The last shaft of a joint drive delivers 2.1 N m at stall to an output flange, and turns a magnet for the angle sensor. Need: 60,000 a year.

Heights count along its axis from the upper face of the lower bearing.

- Bearings: 4 × 7 × 2.5, height −2.5 to 0; 6 × 10 × 2.5, height 10 to 12.5.
- Driving pinion: 14 teeth, module 0.3, 20°, profile shift +0.35, 10.65 mm away, toothed from 5.7 to 9.8.
- Other wheels pass 3.6 mm from the axis between heights 0.2 and 5.7.
- The case's screw pillars leave a radius of 8.9 mm.
- Flange: aluminium, bore 5.5 mm from height 12.5 to 15.4, pressed on and held by an M2 screw. It must never slip.
- The magnet's carrier has a spigot 2 mm across and 2 mm long, and sits at −4.5.

The distance gives 2 × 10.65 / 0.3 − 14 = 57 teeth, shifted in by 0.35. At stall they carry 2.1 N m / 8.55 mm = 246 N, so the face is 3.8 mm wide, nearly the pinion's whole length. The steel is 16MnCr5, with case-hardened teeth.

Wheel and shaft are one piece, turned from bar and hobbed, because no press fit between them could then slip. Between lower bearing and wheel the shaft is 5.2 mm across. That makes a shoulder for the bearing and stays clear of the passing wheels. A short 7.2 mm collar does the same above. Both journals are ground for a light press in the bearings.

The flange's seat is turned to 5.52 mm, and then gets a straight knurl of 0.5 mm pitch, which isn't drawn. The knurl must measure 5.75 mm over its crests, which still pass through the upper bearing. It then cuts its own spline, 0.125 mm deep, in the softer aluminium; at 5.52 mm over the crests it would bite only 0.01 mm, and could slip. At stall its 34 teeth carry 2.1 N m / 2.8 mm = 750 N over a good 2.2 mm of length, which presses on the aluminium with 750 / (34 × 0.125 × 2.2) = 80 MPa. Torsion at the knurl's roots is only about 75 MPa. An M2 thread, 6.5 mm deep, takes the screw.

A 2.05 mm hole in the rear end centres the magnet's carrier.

CAD program (build123d, mm):

```python
"""Output gear. Wheel, both journals, the knurled seat of the horn (the output flange) and the hole that centres the magnet's carrier.
The brief's height 0 lies at z = 2.2 (DECK)."""

import math
from build123d import *

PLAY = 0.05
DECK = 2.2
STAGES = [(0.3, 7, 46), (0.3, 12, 45), (0.3, 11, 46), (0.3, 14, 57)]  # module, pinion, wheel: 420 to 1, all in steel
WHEEL_Z = [(2.4, 3.6), (3.85, 5.65), (5.9, 7.9), (8.15, 11.95)]
ADDENDUM, SHIFTS, BACKLASH = 0.9, (0.5, 0.35, 0.35, 0.35), 0.03  # each pinion's profile is shifted out so far, and its wheel's in
LEAD_IN = 0.3
TAP_DRILL = 1.6
LOWER_BEARING, UPPER_BEARING = (4, 7, 2.5), (6, 10, 2.5)  # bore, outside, width
UPPER_BEARING_Z, SHAFT_END, SHAFT_TOP, SHAFT_THREAD, COLLAR = 12.2, -2.3, 17.5, 6.5, 1.2
HORN_BORE, KNURL_GRIP = 5.5, 0.02  # the shaft's straight knurl, 0.5 pitch, cuts its own spline in the horn; its teeth aren't drawn
CARRIER_SPIGOT = (2, 2)
JOURNAL_GRIP = 0.006


def peg(at, d, z0, z1, draft=0.0):
    """A round along Z, d across at z0, that narrows toward z1 by the draft; a negative draft widens it."""
    end = d / 2 - abs(z1 - z0) * math.tan(math.radians(draft))
    plane = Plane((*tuple(at)[:2], z0), (1, 0, 0), (0, 0, 1 if z1 > z0 else -1))
    return Solid.make_cone(d / 2, end, abs(z1 - z0), plane) if draft else Solid.make_cylinder(d / 2, abs(z1 - z0), plane)


def teeth(module, count, shift=0.0, backlash=BACKLASH):
    """The face of an involute spur gear, 20 degrees, with a tooth on +X."""
    pitch, pressure = module * count / 2, math.radians(20)
    base, tip, root = pitch * math.cos(pressure), pitch + module * (ADDENDUM + shift), pitch - module * (1.25 - shift)

    def flank(radius, side, k):
        roll = math.acos(min(base / radius, 1))
        half = (module * (math.pi / 2 + 2 * shift * math.tan(pressure)) - backlash / 2) / (2 * pitch)
        half += math.tan(pressure) - pressure - math.tan(roll) + roll
        return Vector(radius, 0).rotate(Axis.Z, 360 * k / count + side * math.degrees(half))

    edges, radii = [], (root, (root + tip) / 2, tip)
    for k in range(count):
        rise, fall = [flank(r, -1, k) for r in radii], [flank(r, 1, k) for r in radii[::-1]]
        edges += [Edge.make_three_point_arc(*rise), Edge.make_line(rise[2], fall[0])]
        edges += [Edge.make_three_point_arc(*fall), Edge.make_line(fall[2], flank(root, -1, k + 1))]
    return Face(Wire(edges))


def gear(module, count, z0, z1, shift=0.0, backlash=BACKLASH):
    return Solid.extrude(Pos(0, 0, z0) * teeth(module, count, shift, backlash), (0, 0, z1 - z0))


(module, _, count), (z0, z1), seat = STAGES[3], WHEEL_Z[3], UPPER_BEARING_Z + UPPER_BEARING[2]
with BuildPart() as output:
    add(gear(module, count, z0, z1, -SHIFTS[3]))
    add([peg((0, 0), LOWER_BEARING[0] + COLLAR, DECK, z0), peg((0, 0), LOWER_BEARING[0] + JOURNAL_GRIP, SHAFT_END, DECK)])
    add([peg((0, 0), UPPER_BEARING[0] + COLLAR, z1, UPPER_BEARING_Z), peg((0, 0), UPPER_BEARING[0] + JOURNAL_GRIP, UPPER_BEARING_Z, seat)])
    chamfer(output.edges().sort_by(Axis.Z)[-1], LEAD_IN / 2)
    add(peg((0, 0), HORN_BORE + KNURL_GRIP, seat, SHAFT_TOP))
    chamfer(output.edges().sort_by(Axis.Z)[:: len(output.edges()) - 1], LEAD_IN)
    with Locations((0, 0, SHAFT_TOP)):
        Hole(1, SHAFT_THREAD)  # M2
        Hole(TAP_DRILL / 2, SHAFT_THREAD + 0.8)
    add(peg((0, 0), CARRIER_SPIGOT[0] + PLAY, SHAFT_END, SHAFT_END + CARRIER_SPIGOT[1] + 0.4), mode=Mode.SUBTRACT)

result = output.part
```
